The battery of a floor robot goes in from below, and this cover closes its bay. Quantity: 60,000 a year.

Sizes are from the centre of the opening, x across and y ahead; heights are from the robot's outer underside, upward. The opening is 77 × 57 mm with 3 mm corners. At height 4 it ends in a step, which has four pilots for 2.2 mm screws at x ±28, y −24.2 and +24.5. The screw heads are 4.2 across and 1.8 high.

The pack also begins at height 4. It weighs 200 g and is 70 × 37, centred at y +0.5, with two rows of round cells along x, 18.5 apart. The bay leaves 0.3 mm above it and at least 0.5 mm on every side. It should not rattle. Nothing may stand out below, since the robot slides over door sills, and at worst its whole 34 N rests on the cover.

The door fills the 4 mm between underside and pack. A solid 4 mm plate would sink and cool slowly, so it is a 2 mm plate with a 1.5 mm wide rim standing up to the step. ABS is tough enough, and injection moulding forms rim, ribs and screw seats together.

Two ribs run along x, one under each row of cells, and reach height 4. On them alone the pack could hop the 0.3 mm to the bay's roof, and would rattle. So a strip of soft open-cell polyurethane foam, 70 × 16 mm and 5 mm thick, is glued to the plate in the 17.3 mm between the ribs. The pack's underside is hollow by 1.5 mm between its rows, which leaves the foam 3.8 mm in the middle and 2.4 mm at its edges, 3.4 mm on average. Squeezed by about a third, at 6 kPa, the foam holds the pack against the roof with 70 × 16 × 0.006 = 7 N, and the pack weighs 2 N. This bows the plate by some 0.1 mm, too gently to catch on a sill. In a hard jolt the ribs catch the pack after 0.3 mm, along its full length. Round seats at the four screws carry the clamping force to the step. The heads sink into recesses 2 mm deep, 0.2 mm below the surface, so a sill slides past.

With 34 N at the middle, between screw rows 48.7 mm apart, the plate alone sees 414/50.5 = 8 MPa, and once it has bent by 0.3 mm the ribs meet the pack, which supports it from behind.

The gap is 0.2 mm at front and rear. At the sides it is 0.6 mm, which leaves room for the scar of the gate.

The part in build123d (millimetres):

```python
"""Battery door. The robot's outer underside is z = 10, and the opening's centre lies at y = 73."""

from build123d import *

THIN = 2  # small mouldings and covers
DRAFT = 0.7
PLAY = 0.2  # running play of moulded pieces
GATE_ROOM = 0.6  # for the scar of a gate
SMALL_HOLE = 2.5
FLOOR_Z = 10
PACK, PACK_Y, PACK_Z = (70, 37, 37), 73.5, 14  # four 18650 cells
DOOR = (-38.5, 38.5, 44.5, 101.5)
DOOR_SCREWS = [(s * 28, y) for s in (1, -1) for y in (48.8, 97.5)]


def oblong(x0, x1, y0, y1, r=0):
    with BuildSketch() as outline:
        with Locations(((x0 + x1) / 2, (y0 + y1) / 2)):
            RectangleRounded(abs(x1 - x0), abs(y1 - y0), r) if r else Rectangle(abs(x1 - x0), abs(y1 - y0))
    return outline.sketch


def grown(box, by):
    return box[0] - by, box[1] + by, box[2] - by, box[3] + by


def circles(points, d):
    with BuildSketch() as outline:
        with Locations(*points):
            Circle(d / 2)
    return outline.sketch


def drawn(outline, z0, z1, taper=DRAFT, rounds=(0, 0)):
    """An outline extruded from level z0 to level z1, up or down; its sides lean in by taper on the way, and rounds are the radii of its edges at the two levels."""
    solids = [Solid.extrude(face.moved(Pos(0, 0, z0)), (0, 0, z1 - z0)) for face in outline.faces()]
    if taper:
        neutral = Plane((0, 0, z0), z_dir=(0, 0, z1 - z0))
        solids = [s.draft([f for f in s.faces() if abs(f.normal_at().Z) < 0.5], neutral, taper) for s in solids]
    for level, r in zip((z0, z1), rounds):
        if r:
            solids = [s.fillet(r, s.edges().filter_by(at_level(level))) for s in solids]
    return solids


def pad(outline, z0, z1, taper=DRAFT, rounds=(0, 0)):
    add(drawn(outline, z0, z1, taper, rounds))


def pocket(outline, z0, z1, taper=DRAFT, rounds=(0, 0)):
    add(drawn(outline, z0, z1, taper, rounds), mode=Mode.SUBTRACT)


def at_level(z):
    return lambda edge: all(abs((edge @ t).Z - z) < 0.001 for t in (0, 0.5, 1))


def holes(points, d, z0, z1):
    pocket(circles(points, d), z0, z1, 0)


outline = DOOR[0] + GATE_ROOM, DOOR[1] - GATE_ROOM, DOOR[2] + PLAY, DOOR[3] - PLAY
with BuildPart() as door:
    pad(oblong(*outline, 3), FLOOR_Z, FLOOR_Z + THIN, 0)
    pad(oblong(*outline, 3), FLOOR_Z + THIN, PACK_Z, 0)
    pocket(oblong(*grown(outline, -1.5), 1.5), FLOOR_Z + THIN, PACK_Z, 0)
    for s in (1, -1):  # ribs that catch the pack; a foam strip glued between them, 70 x 16 x 5, holds it against the bay's roof
        pad(oblong(outline[0] + 1, outline[1] - 1, *[PACK_Y + s * PACK[1] / 4 + t for t in (-0.6, 0.6)]), FLOOR_Z + THIN, PACK_Z, 0)
    pad(circles(DOOR_SCREWS, 7.4), FLOOR_Z + THIN, PACK_Z, 0)
    holes(DOOR_SCREWS, 4.8, FLOOR_Z, FLOOR_Z + THIN)
    holes(DOOR_SCREWS, SMALL_HOLE, FLOOR_Z, PACK_Z)

result = door.part
```
